It closes the front of a turning, sealed wheel casing (IP54, 2,000 a year). Datum: wheel centre, z outward, 90° up.

- Drum: 240 bore, seat z 36, rim z 42.8; eight M5 threads from 22.5° and a 4 mm dowel at 270°, 6 proud, all on radius 114.5.
- 6205 bearing, z 42 to 57, up to 3.7 kN.
- Shaft seal 35 × 5, outer face z 65.5.
- Tyre band: 244.9 bore, round the cover's rim up to z 48; stops at z 43 in two notches, 16.8 wide, at 90° and 270°.
- Trim ring: four hooks at 45° and every 90°, inward to radius 119, z 48.2 to 52.2, 8° twist; M5 locks on radius 113, 3.5° above horizontal.
- Keypad 62 × 21, 54 below centre; its tail and the radio's antenna need an opening behind it. M20 socket with a flat, 80.5 below.
- Circuit board, z 52.5: M3 at (±92, −27), (±35, −25), (±28, −89); hot strip 46 × 6 at (−63, −36).
- Internal pressure must equalise.

One piece must hold a bearing, seal a joint, carry electronics and shed their heat. Die-cast A380 gives all the bosses and pockets at once; only seats, faces, grooves and holes are machined.

The domed wall is 4.4 mm thick, with radial ribs from the bearing hub to the rim. The bearing seat is 0.028 mm tight, because the outer ring turns under load.

A turned 239.9 mm spigot centres the cover and carries an O-ring groove. The dowel's seat is a radial slot, 4.02 by 5 mm: it fixes the angle without fighting the spigot. The casing screws pass inside the O-ring, so each needs its own seal.

Two lugs stop and key the tyre band, and hold M5 jacking threads for removal. Four more lugs, grooved by turning, take the trim ring's hooks. A cast bar ends 0.85 mm from the board's hot strip, which leaves room for a soft thermal pad. A 3 mm hole at the top is for a membrane vent.

CAD program (CadQuery, mm):

```python
"""Cover."""

import math
import cadquery as cq

seat_r = 125
shoulder_z = 48  # the tyre band and the casing's shoulder end on this plane
drive_lug_angles, drive_lug_w, drive_lug_r, jack_r = (90, 270), 16, 128.5, 123.2
face_z, field_r0, field_r1, field_depth = 65.5, 32.5, 62.5, 0.5
dome_mid, seam_r, seam_z = (88, 64.1), 109.3, 62
side_wall, shoulder_wall, root_z, draft, stock = 4.4, 4.5, 61.8, 1.5, 0.5
hub_r, hub_z = 31, 38.5
main_bearing, main_bearing_z = (25, 52, 15, 33.6), 42  # 6205: bore, outside, width, inner ring
seat_press = 0.028  # P7 seats, as the outer rings turn under the load: they grip to 60 C, and by retaining compound beyond
seal_d, seal_w, seal_lip_r, relief_r, relief_z = 35, 5, 16.5, 22.5, 59
rib_angles, rib_w, rib_r = range(0, 360, 30), 3.2, 107
window_angles = (45, 135, 225, 315)
hook_r = 119
hook_z = 52.2
lug_r, lug_w, lug_z, bayonet_play = 121.5, 15, 55.5, 0.2
lock_ramp = 0.6
lock_r, lock_rise, lock_seat_z, lock_seat_r, lock_boss_r, lock_boss_z = 113, 3.5, 60, 4.7, 6, 37.5
lock_angles = (lock_rise, 180 - lock_rise)
drum_r = 122.5
drum_bore_r = 117.1
flange_z = 43
joint_z = 36
spigot_r = 120
spigot_bore_r = 115.4
spigot_play = 0.1  # on the diameter, off the cover's spigot
o_groove_d = 236.8
o_groove_w = 2.7
o_ring_z = 39.4
casing_screw_r, casing_screw_angles, casing_dowel_angle = 114.5, [22.5 + 45 * k for k in range(8)], 270
casing_boss_r = 5.5
dowel_d = 4
dowel_fit = 0.02
dowel_slot, dowel_slot_depth, dowel_lead, dowel_pilot_d = 5, 6.5, 0.5, 3.8  # the cover's seat for its dowel is this long, along the radius
vent_r = 113.5
vent_angle = 90
vent_hole_d = 3
keypad_y = -54
keypad_size = (62, 21)
keypad_floor_z = 61.6
pad_z = 58.6
opening_x = 3
opening_size = (30, 11)
socket_y = -80.5
gasket_d = 26
socket_seat_z = 63
socket_thread_d = 20
socket_flat = 9.3
board_z = 52.5
cover_rib_z = 55
board_screws = [(s * x, y) for s in (-1, 1) for x, y in ((92, -27), (35, -25), (28, -89))]
bridge_at = (63, -36)
heat_bar_size = (46, 6)
thermal_pad_gap = 0.85
pitches = {3: 0.5, 4: 0.7, 5: 0.8, 8: 1.25}
lock_depth = 13
board_depth = 7.5


def polar(r, angle):
    return r * math.cos(math.radians(angle)), r * math.sin(math.radians(angle))


def around(r, angles, z=0):
    """Places on a circle, each with its x pointing outward."""
    return [cq.Location((*polar(r, a), z), (0, 0, 1), a) for a in angles]


def placed(solid, places):
    """Copies of a solid, one at each place."""
    return cq.Workplane().newObject([solid.moved(place) for place in places])


def section(*corners):
    """A half section in the XZ plane. A corner is (r, z) or (r, z, fillet); [r, z] in square brackets is a point that an arc passes through."""
    sketch = cq.Sketch()
    ring = [*corners, corners[0]]
    for before, here, after in zip([None, *ring], ring, ring[1:]):
        if isinstance(here, list):
            sketch = sketch.arc(before[:2], tuple(here), after[:2])
        elif not isinstance(after, list):
            sketch = sketch.segment(here[:2], after[:2])
    sketch = sketch.assemble()
    for r, z, radius in (c for c in corners if len(c) == 3):
        sketch = sketch.reset().vertices(cq.selectors.NearestToPointSelector((r, z, 0))).fillet(radius)
    return cq.Workplane("XZ").placeSketch(sketch.reset())


def turned(*corners):
    """A half section, revolved about the Z axis."""
    return section(*corners).revolve(360, (0, 0, 0), (0, 1, 0))


def dome_edge(start, mid, corner, end, radius):
    """The round between the dome's arc (start, mid, corner) and the line from corner down to end: its first, middle and last point."""
    start, mid, corner, end = [cq.Vector(*p) for p in (start, mid, corner, end)]
    b, c = mid - start, corner - start
    bb, cc, d = b.dot(b), c.dot(c), 2 * (b.x * c.y - b.y * c.x)
    to_centre = cq.Vector((c.y * bb - b.y * cc) / d, (b.x * cc - c.x * bb) / d)
    centre, dome_r = start + to_centre, to_centre.Length
    down = (end - corner).normalized()
    inward = cq.Vector(down.y, -down.x)
    w = corner + inward * radius - centre
    along = w.dot(down)
    w = w + down * (-along - math.sqrt(along**2 - w.dot(w) + (dome_r - radius) ** 2))
    middle = centre + w
    first, last = centre + w.normalized() * dome_r, middle - inward * radius
    top = middle + (w.normalized() - inward).normalized() * radius
    return (first.x, first.y), [top.x, top.y], (last.x, last.y)


def boss(radius, tip, root, angle=draft):
    """A drafted round boss or core pin: `radius` at the height `tip`, wider at `root`."""
    wide = radius + abs(root - tip) * math.tan(math.radians(angle))
    radii = (radius, wide) if tip < root else (wide, radius)
    return cq.Solid.makeCone(*radii, abs(root - tip), cq.Vector(0, 0, min(tip, root)), cq.Vector(0, 0, 1))


def post(radius, tip, root, angle, lead):
    """A boss whose tip is chamfered by `lead`."""
    below = tip + math.copysign(lead, root - tip)
    return boss(radius, below, root, angle).fuse(boss(radius - lead, tip, below, 45))


def core_pin(mouth, depth):
    """A short tapered lead, cored in a boss that is drilled afterwards."""
    return boss(1.3, mouth + depth, mouth, 2.5)


def block(length, width, corner, tip, root, angle=draft):
    """A drafted rib, pad or pocket: length by width with round corners at the height `tip`, wider at `root`."""
    grow = abs(root - tip) * math.tan(math.radians(angle))
    if corner * 2 >= width:
        profile = cq.Workplane().slot2D(length + 2 * grow, width + 2 * grow)
    else:
        outline = cq.Sketch().rect(length + 2 * grow, width + 2 * grow).vertices().fillet(corner + grow).reset()
        profile = cq.Workplane().placeSketch(outline)
    part = profile.extrude(abs(root - tip), taper=angle)
    return part.val().moved(cq.Location((0, 0, root), (1, 0, 0), 180 if tip < root else 0))


def blind_hole(d, depth, up=False, tapped=True):
    """A tapped or reamed hole with its mouth at z = 0, chamfered, over a deeper drilled hole."""
    core, more = (d - pitches[d], 2 * pitches[d]) if tapped else (round(d - 0.2, 1), 1)
    way = 1 if up else -1
    corners = [(0, 0), (d / 2 + 0.3, 0), (d / 2, 0.3), (d / 2, depth), (core / 2, depth), (core / 2, depth + more), (0, depth + more + core / 2 / math.tan(math.radians(70)))]
    return turned(*[(r, way * z) for r, z in corners]).val()


def side_casting(hub_end):
    """The domed side that drum and cover share, as cast: bearing hub, shoulder, bayonet lugs and lock bosses."""
    bore, inner_z, under_z = main_bearing[1] / 2 - stock, face_z - field_depth - side_wall, shoulder_z - shoulder_wall
    floor_z, lip_z = main_bearing_z + main_bearing[2] - stock, face_z - seal_w + stock
    seam = dome_edge((field_r1, face_z), dome_mid, (seam_r, seam_z), (seam_r + 0.3, shoulder_z), 0.5)
    side = turned(
        (seal_d / 2 - stock + 0.1, face_z), (field_r0, face_z), (field_r0 + 0.3, face_z - field_depth), (field_r1 - 0.3, face_z - field_depth),
        (field_r1, face_z), list(dome_mid), *seam, (seam_r + 0.3, shoulder_z, 0.5), (drum_bore_r + 2, shoulder_z), (drum_bore_r + 2, under_z),
        (seam_r - side_wall + 0.6, under_z, 2), (seam_r - side_wall, seam_z - side_wall + 0.4, 2), [dome_mid[0], dome_mid[1] - side_wall], (field_r1, inner_z),
        (hub_r + 0.6, inner_z, 1.5), (hub_r, hub_end, 1), (bore + 0.2, hub_end), (bore - 0.3, floor_z, 0.8), (relief_r - stock + 0.1, floor_z), (relief_r - stock, relief_z - stock),
        (seal_lip_r - stock, relief_z - stock), (seal_lip_r - stock, lip_z), (seal_d / 2 - stock - 0.2, lip_z))
    # bayonet lugs, cored from inside
    lugs = around((seam_r - 2 + lug_r) / 2, window_angles)
    side = side.union(placed(block(lug_r - seam_r + 2, lug_w, 1.5, lug_z, shoulder_z - 1, 2), lugs))
    side = side.cut(placed(block(10, lug_w - 8, 1.5, lug_z - 3.5, under_z - 1, 3), around(seam_r - 1, window_angles)))
    locks = around(lock_r, lock_angles)
    return (
        side
        .union(placed(post(lock_boss_r - 0.5, lug_z, shoulder_z - 1, 2, lock_ramp), locks))
        .union(placed(boss(lock_boss_r - 1.5, lock_boss_z, under_z + 1, 3), locks))
        .cut(placed(boss(lock_seat_r, lock_seat_z, face_z, 3), locks))
        .cut(placed(boss(lock_seat_r - 0.5, lug_z, lock_seat_z, 3), locks))
        .cut(placed(core_pin(lug_z, -11), locks))
    )


def side_cuts(hub_end):
    """What is machined in the domed side: bearing and seal seats, the bayonet groove and the lock screws' threads."""
    bore, floor_z, lip_z = (main_bearing[1] - seat_press) / 2, main_bearing_z + main_bearing[2], face_z - seal_w
    groove_r, groove_z = hook_r - 0.5, hook_z + bayonet_play
    seats = turned((0, hub_end), (bore + 0.5, hub_end), (bore, hub_end + 0.5), (bore, floor_z), (relief_r, floor_z), (relief_r, relief_z), (seal_lip_r, relief_z),
                   (seal_lip_r, lip_z), (seal_d / 2, lip_z), (seal_d / 2, face_z - 0.4), (seal_d / 2 + 0.3, face_z), (0, face_z))
    groove = turned((groove_r, shoulder_z), (seat_r, shoulder_z), (seat_r, groove_z), (groove_r, groove_z))
    return seats.union(groove).union(placed(blind_hole(5, lock_depth), around(lock_r, lock_angles, lug_z)))


def cover_casting():
    """The keypad side as cast. Inside, only the bearing seat, the joint face and the holes are machined afterwards."""
    under_z, end_z, edge_r = shoulder_z - shoulder_wall, joint_z - stock, drum_r - 0.2
    cover = side_casting(hub_z).union(turned(
        (spigot_bore_r - 1.3, shoulder_z), (edge_r - 0.2, shoulder_z), (edge_r, flange_z - stock), (spigot_r + stock + 0.1, flange_z - stock), (spigot_r + stock - 0.1, end_z),
        (spigot_bore_r + 0.3, end_z), (spigot_bore_r - 0.2, under_z, 0.8), (spigot_bore_r - 1.3, under_z)))
    drive_lug = block(drive_lug_r - spigot_r - 0.4, drive_lug_w - 0.4, 1, shoulder_z, flange_z - stock, 2)
    cover = cover.union(placed(drive_lug, around((spigot_r + drive_lug_r) / 2, drive_lug_angles)))
    casing_bosses = around(casing_screw_r, [*casing_screw_angles, casing_dowel_angle])
    cover = cover.union(placed(boss(casing_boss_r - 0.6, end_z, under_z + 1, 3), casing_bosses))
    cover = cover.cut(placed(core_pin(end_z, 8), casing_bosses))
    rib = block(rib_r - hub_r + 1, rib_w - 0.6, 0.8, cover_rib_z, root_z, 2)
    for angle in rib_angles:
        if angle not in (210, 270):  # the heat bar and the keypad's pocket stand there
            cover = cover.union(placed(rib, around((hub_r - 1 + rib_r) / 2, [angle])))
    cover = cover.union(placed(boss(3.5, board_z, root_z, 3), [cq.Location((-x, y, 0)) for x, y in board_screws]))
    heat_bar = block(*heat_bar_size, 1, board_z + thermal_pad_gap, root_z, 3)
    cover = cover.union(placed(heat_bar, [cq.Location((-bridge_at[0], bridge_at[1], 0))]))
    # keypad pocket, with an opening for the tail and the antenna
    keypad, socket, opening = [cq.Location((x, y, 0)) for x, y in ((0, keypad_y), (0, socket_y), (opening_x, keypad_y))]
    return (
        cover
        .union(placed(block(keypad_size[0] + 7, keypad_size[1] + 7, keypad_size[1], pad_z, root_z, 10), [keypad]))
        .union(placed(boss(gasket_d / 2 + 2.5, pad_z, root_z, 10), [socket]))
        .cut(placed(boss(gasket_d / 2 + 0.1, socket_seat_z, face_z + 1, 4), [socket]))
        .cut(placed(block(keypad_size[0] + 0.4, keypad_size[1] + 0.4, keypad_size[1], keypad_floor_z, face_z + 1, 3), [keypad]))
        .cut(placed(block(*opening_size, opening_size[1], keypad_floor_z, pad_z - 1, 5), [opening]))
        .cut(socket_hole())
    )


def socket_hole():
    """Panel hole for an M20 x 1 socket, with the flat that keeps it from turning."""
    radius, flat = socket_thread_d / 2 + 0.35, socket_flat + 0.35
    x = math.sqrt(radius**2 - flat**2)
    return (
        cq.Workplane("XY", origin=(0, socket_y, pad_z))
        .moveTo(x, -flat)
        .threePointArc((0, radius), (-x, -flat))
        .close()
        .extrude(socket_seat_z - pad_z, taper=3)
    )


def dowel_seat():
    """The spigot centres the cover and the dowel only clocks it, so its seat is a radial slot, milled from a drilled hole"""
    width, r, drilled = dowel_d + dowel_fit, dowel_pilot_d / 2, dowel_slot_depth + 1
    return (
        cq.Workplane()
        .slot2D(dowel_slot, width)
        .extrude(dowel_slot_depth)
        .union(cq.Workplane(obj=block(dowel_slot, width, width, dowel_lead, 0, 45)))
        .union(turned((0, 0), (r, 0), (r, drilled), (0, drilled + r / math.tan(math.radians(70)))))
        .val()
    )


def drills(d, r, angles, z, depth):
    """Plain round holes on a circle, upward from the height `z`."""
    return cq.Workplane(origin=(0, 0, z)).pushPoints([polar(r, a) for a in angles]).circle(d / 2).extrude(depth)


r, groove_r, z0, z1 = spigot_r - spigot_play / 2, o_groove_d / 2, o_ring_z - o_groove_w / 2, o_ring_z + o_groove_w / 2
cover = cover_casting().cut(side_cuts(hub_z))
# spigot with the O-ring's groove, turned
cover = cover.cut(turned(
    (rib_r, joint_z), (r - 0.3, joint_z), (r, joint_z + 0.5), (r, z0), (groove_r, z0), (groove_r, z1), (r, z1), (r, flange_z), (drive_lug_r + 1, flange_z),
    (drive_lug_r + 1, joint_z - 2), (rib_r, joint_z - 2)))
# M5 jacking threads outside the seal: two casing screws, run in here, push the cover off the drum's rim
cover = cover.cut(drills(5, jack_r, drive_lug_angles, flange_z, shoulder_z - flange_z))
cover = cover.cut(drills(5.3, casing_screw_r, casing_screw_angles, joint_z, shoulder_z - joint_z + 1))
cover = cover.cut(placed(dowel_seat(), around(casing_screw_r, [casing_dowel_angle], joint_z)))
cover = cover.cut(placed(blind_hole(3, board_depth, up=True), [cq.Location((-x, y, board_z)) for x, y in board_screws]))
cover = cover.cut(drills(vent_hole_d, vent_r, [vent_angle], flange_z - 1, shoulder_z - flange_z + 1))

result = cover
```
